One end of a gantry bridge rolls on this beam. Dimensions in mm from the top face's middle: x along, y across, z up.

- Columns: x ±1,785, bolted to 19 mm feet welded underneath. End covers: x ±1,995.
- Rail: M8 every 80, x −1,675 to 1,045, y −70.
- Rack: 19 M8 every 125.7 from x −1,596, y 76.
- Both lie on welded 9.3 strips reaching y −89 and 90.
- Stops: M12, ±18 x ±30.5 about x −1,765 and 1,136, y 2.
- Braces, underneath: M16, ±105 x ±75 about x ±515, through welded 12.7 pads.
- Tray, +y side: M5, z −86, x 0, ±500, ±650, ±1,150, ±1,650.
- Sensors, −y side: M4, z −43, x −1,530, −1,130, 960, 1,360; z −112, x −209, 252; z −84, x 32.

Load 12 kN down, sag under 2; stop thrust 22 kN. Closed ends, furnace-relieved. 24 yearly.

Sag and threads choose the section. A rectangular S355 tube, 228.6 x 177.8 x 12.7 mm, sags 12,000 x 3,570³ / (48 x 210,000 x 45·10⁶) = 1.2 mm between columns, with no help from the braces.

Its top is flat to y ±95 between the rounded corners, so both strips, which reach −89 and 90, lie fully on it.

The wall is thick because everything screws straight into it. Rail and rack screws have 22 mm of thread through strip and wall together. A stop block's M12 screws have the 12.7 mm wall alone, about one diameter.

The tube is sawn to 3,990 mm. Four 6 mm vents are drilled in the −y side before the ends are welded shut, so that no sealed tube goes into the furnace. The threads come after stress relief, when the beam no longer moves.

The part in build123d (millimetres):

```python
"""Runway."""

import math
from collections import namedtuple
from build123d import *

Y = Vector(0, 1, 0)
Z = Vector(0, 0, 1)
BOTH = (-1, 1)
Tube = namedtuple("Tube", "w h wall r")
X_RANGE = (-1550, 485)  # the bridge's travel, each way until it touches the buffers
RUNWAY_TOP = 2940
RUNWAY = Tube(228.6, 177.8, 12.7, 19.05)
BRACE_X = 515
BRACE_BOLT = (105, 75)
Guide = namedtuple("Guide", "rail_w rail_h pitch screw sink sink_depth height block_w block_l body_l bolt thread_depth")
GUIDE = Guide(34, 29, 80, 8, 14, 12, 55, 70, 112, 80, (25, 25), 12)
X_RAIL_L = 2800
MODULE = 4
PINION_TEETH = 20
PITCH = math.pi * MODULE
PINION_R = MODULE * PINION_TEETH / 2
RACK_BOLT = 22
X_RACK = 190
X_RACK_START = -132 * PITCH
RAIL_OFFSET = -84
STOP_BLOCK = (63.5, 88.9, 50.8)
STOP_BLOCK_BOLT = (18, 30.5)
Absorber = namedtuple("Absorber", "m nose nut rod button")
BUFFER = Absorber(36, 22, (44, 8), 12, (25, 14))
BUFFER_STROKE = 50
BUFFER_L = BUFFER.nose + BUFFER_STROKE + BUFFER.button[1]
RUNWAY_L, X_PINION_Y, X_RAIL_X, X_STOP_Y = 3990, 14, -315, 2
SADDLE_X = (-97, 533)
SENSOR_RAIL_X = (-1330, 1160)
SENSOR_RAIL_Z = -43
SENSOR_BOLT = 200
RUNWAY_VENT_X = (-1395, 1380)
RUNWAY_VENT_Z = (-90, -110)
RUNWAY_VENT_D = 6
LEAD_CLIP_X, LEAD_CLIP_Z, SPLITTER_AT = (-209, 252), -112, (32, -84)
TRAY_X = (-1150, 0, 1150)
TRAY_Z = 2792
TRAY_BOLT = (-500, 0, 500)
TRAY_BOLT_Z = 62
Row = namedtuple("Row", "kind size depth points along")
CLEARANCE = {3: 3.4, 4: 4.5, 5: 5.5, 6: 6.6, 8: 9, 10: 11, 12: 13.5, 16: 17.5, 20: 22}
COUNTERBORE = {4: (8, 5), 5: (10, 8.5), 8: (15, 9), 10: (18, 11), 12: (20, 13)}
THREAD_PITCH = {3: 0.5, 4: 0.7, 5: 0.8, 6: 1, 8: 1.25, 10: 1.5, 12: 1.75, 16: 2, 20: 2.5}


def row(kind, size, depth, points, along=-Z):
    """kind: "drilled" or "reamed" to size; "clear", "sunk" (counterbored), "tapped" (through) or "blind" (tapped) for a screw of that size;
    "fine" is tapped through with the fine thread of a gland or a buffer."""
    return Row(kind, size, depth, [Vector(p) for p in points], along)


def corners(x, y, z=0, about=(0, 0)):
    return [(about[0] + i * x, about[1] + j * y, z) for i in BOTH for j in BOTH]


def rail_stations(length, guide=GUIDE):
    count = round(length / guide.pitch)
    return [(k - (count - 1) / 2) * guide.pitch for k in range(count)]


def rack_stations(teeth):
    return [(k + 0.5) * 10 * PITCH for k in range(teeth // 10)]


STOP_REACH = BUFFER_L + STOP_BLOCK[0] / 2
X_STOPS = [SADDLE_X[k] + X_RANGE[k] + s * STOP_REACH for k, s in enumerate(BOTH)]
RUNWAY_HOLES = [
    row("tapped", 8, RUNWAY.wall, [(X_RAIL_X + x, X_PINION_Y + RAIL_OFFSET, 0) for x in rail_stations(X_RAIL_L)]
        + [(X_RACK_START + x, X_PINION_Y + PINION_R + RACK_BOLT, 0) for x in rack_stations(X_RACK)]),
    row("tapped", 12, RUNWAY.wall, [p for x in X_STOPS for p in corners(*STOP_BLOCK_BOLT, 0, (x, X_STOP_Y))]),
    row("drilled", RUNWAY_VENT_D, RUNWAY.wall, [(x, -RUNWAY.w / 2, z) for x in RUNWAY_VENT_X for z in RUNWAY_VENT_Z], Y),
    row("tapped", 16, RUNWAY.wall, [p for s in BOTH for p in corners(*BRACE_BOLT, -RUNWAY.h, (s * BRACE_X, 0))], Z),
    row("tapped", 4, RUNWAY.wall, [(x + s * SENSOR_BOLT, -RUNWAY.w / 2, SENSOR_RAIL_Z) for x in SENSOR_RAIL_X for s in BOTH]
        + [(x, -RUNWAY.w / 2, LEAD_CLIP_Z) for x in LEAD_CLIP_X] + [(SPLITTER_AT[0], -RUNWAY.w / 2, SPLITTER_AT[1])], Y),
    row("tapped", 5, RUNWAY.wall, [(x + b, RUNWAY.w / 2, TRAY_Z + TRAY_BOLT_Z - RUNWAY_TOP) for x in TRAY_X for b in TRAY_BOLT], -Y)]


def mouths(r):
    return [Plane(p, z_dir=-r.along).location for p in r.points]


def pilot_depth(r):
    """A blind thread's core hole runs three pitches past it."""
    return r.depth + 3 * THREAD_PITCH[r.size]


def drill(rows):
    """Cuts the rows into the part that is being built."""
    for r in rows:
        with Locations(*mouths(r)):
            if r.kind == "sunk":
                CounterBoreHole(CLEARANCE[r.size] / 2, COUNTERBORE[r.size][0] / 2, COUNTERBORE[r.size][1], r.depth + 1)
            elif r.kind == "blind":
                Hole(r.size / 2, r.depth)
                Hole((r.size - THREAD_PITCH[r.size]) / 2, pilot_depth(r))
            else:
                Hole((CLEARANCE[r.size] if r.kind == "clear" else r.size) / 2, r.depth + 1)


def tube_section(tube):
    with BuildSketch() as section:
        RectangleRounded(tube.w, tube.h, tube.r)
        RectangleRounded(tube.w - 2 * tube.wall, tube.h - 2 * tube.wall, tube.r - tube.wall, mode=Mode.SUBTRACT)
    return section.sketch


with BuildPart() as part:
    extrude(Plane.YZ * Pos(0, -RUNWAY.h / 2) * tube_section(RUNWAY), amount=RUNWAY_L / 2, both=True)
    drill(RUNWAY_HOLES)

result = part.part
```
